The neck joins a toy robot's head to its torso, turns 15° each way and passes five 0.9 mm wires in a 6 mm soft sleeve. Heights are from the middle of a rocker that is pressed on its lower end: the hub is 6 mm high, bored 9.94 mm with flats 8.54 mm apart. The torso has a 14.2 mm collar, a shelf topped at 9.5 mm and a roof with its underside at 19.4 mm. Stops behind the seam, 10.2 to 11.6 mm to each side of the axis, act at 16°. The head grips a plate 20 × 18 mm, from 25.2 to 28.0 mm.

The neck enters the open torso front 4.8 mm high and is then pushed down; the back closes last. It bears a 70 N upward pull, a 110 N push down on the head, a 0.34 N m twist and 87 N fore and aft at the rocker. Yearly need: 200,000.

The awkward demand is the entry 4.8 mm high: a full flange under the roof would foul the torso front on its way down. I keep the 20 mm flange entirely behind the seam, starting 1.4 mm back. It still offers about 70 mm² under the roof, so a 70 N pull makes 1 MPa. Two lugs, also behind the seam, reach 13 mm out to the stops. At 16° a stop meets a lug's rear face 12.0 to 13.0 mm out along the lug, so a twist of 0.34 N m at about 12.5 mm puts 27 N on one of them.

A 17 mm collar rests on the shelf and carries the head. It bears on about 69 mm², so the 110 N push makes 1.6 MPa. The shank is 14 mm, with 0.2 mm of play in the torso, and is hollow with a wall of about 2 mm. At the lower key the bore narrows to 5.6 mm and squeezes the sleeve, so the wires' solder joints take no pull. The key's end is chamfered for pressing on the rocker.

It is moulded in ABS, parted along its axis, with a slide for the bore. At the flange's height I fill the shank's sides flat, 7 mm to each side of the axis, from the parting to the flange's front face. Left round, they would curve in there by 0.14 mm, where neither half of the mould could release them. The flats are no wider than the shank, so they pass the torso front on the way down.

The part in CadQuery (millimetres):

```python
"""Neck. About the neck's axis, z = 0 at the rocker's middle. Its collar rests on the torso's shelf. Its flange and lugs lie behind the seam,
so that the head can be laid into the chest above its place and pushed down, which brings the rocker's ends into forks on the legs' levers."""

import cadquery as cq

FRONT, BACK = -1, 1  # halves parted across y
ROCKER_Z = 121.5
ROCKER_HUB_H = 6
NECK_D, NECK_KEY_D, NECK_FLATS, NECK_FLANGE_D, NECK_FLANGE_Z, NECK_PLATE, NECK_PLATE_Z = 14, 10, 8.6, 20, (138.7, 140.6), (10, 9), (146.7, 149.5)
NECK_SHELF_Z, NECK_COLLAR_D, NECK_BORE = (129.6, 131), 17, 5.6
NECK_LUG_R = 13
NECK_LUG_Y = (1.4, 5)
DRAFT = 0.7


def turned(profile):
    """A profile of points (radius, z) turned about the z axis."""
    return cq.Workplane("XZ").polyline(profile).close().revolve(360, (0, 0, 0), (0, 1, 0))


def neck_key(z0, z1):
    """The neck's lower end: round, with two flats."""
    flats = cq.Workplane("XY", origin=(0, 0, z0)).box(16, NECK_FLATS, z1 - z0, centered=(True, True, False))
    return cq.Workplane("XY", origin=(0, 0, z0)).circle(NECK_KEY_D / 2).extrude(z1 - z0).intersect(flats)


level = lambda z: z - ROCKER_Z
(f0, f1), (p0, p1), hub, shelf = map(level, NECK_FLANGE_Z), map(level, NECK_PLATE_Z), ROCKER_HUB_H / 2, level(NECK_SHELF_Z[1])
r, flange_r, collar_r = NECK_D / 2, NECK_FLANGE_D / 2, NECK_COLLAR_D / 2

neck = turned([(0, hub), (r, hub), (r, shelf + 0.05), (collar_r, shelf + 0.1), (collar_r, shelf + 1.5), (r, shelf + 1.6), (r, p0 + 0.5), (0, p0 + 0.5)])
neck = neck.union(neck_key(-hub, hub + 0.5).faces("<Z").chamfer(0.4))

for side in (FRONT, BACK):
    plate = (
        cq.Workplane("XZ", origin=(0, 0, (p0 + p1) / 2))
        .rect(2 * NECK_PLATE[0], p1 - p0)
        .extrude(-NECK_PLATE[1] * side, taper=DRAFT)
    )
    neck = neck.union(plate)

behind = cq.Workplane("XY", origin=(0, NECK_LUG_Y[0], f0 - 1)).box(40, 20, f1 - f0 + 2, centered=(True, False, False))
flange = turned([(0, f0), (r, f0), (flange_r, f0 + 0.1), (flange_r, f1 - 0.1), (r, f1), (0, f1)]).intersect(behind)
lugs = (
    cq.Workplane("XZ", origin=(0, NECK_LUG_Y[0], (f0 + f1) / 2))
    .rect(2 * NECK_LUG_R, f1 - f0 - 0.3)
    .extrude(-(NECK_LUG_Y[1] - NECK_LUG_Y[0]), taper=DRAFT)
)
# flat sides from the parting to the flange, so that the mould's front half releases them
sides = cq.Workplane("XY", origin=(0, 0, f0)).box(2 * r, NECK_LUG_Y[0], f1 - f0, centered=(True, False, False))
neck = neck.union(flange).union(lugs).union(sides)

bore = turned([(0, -hub - 1), (NECK_BORE / 2, -hub - 1), (NECK_BORE / 2 + 0.08, hub + 1), (r - 2.2, hub + 3), (r - 1.9, p1 + 1), (0, p1 + 1)])
result = neck.cut(bore)
```
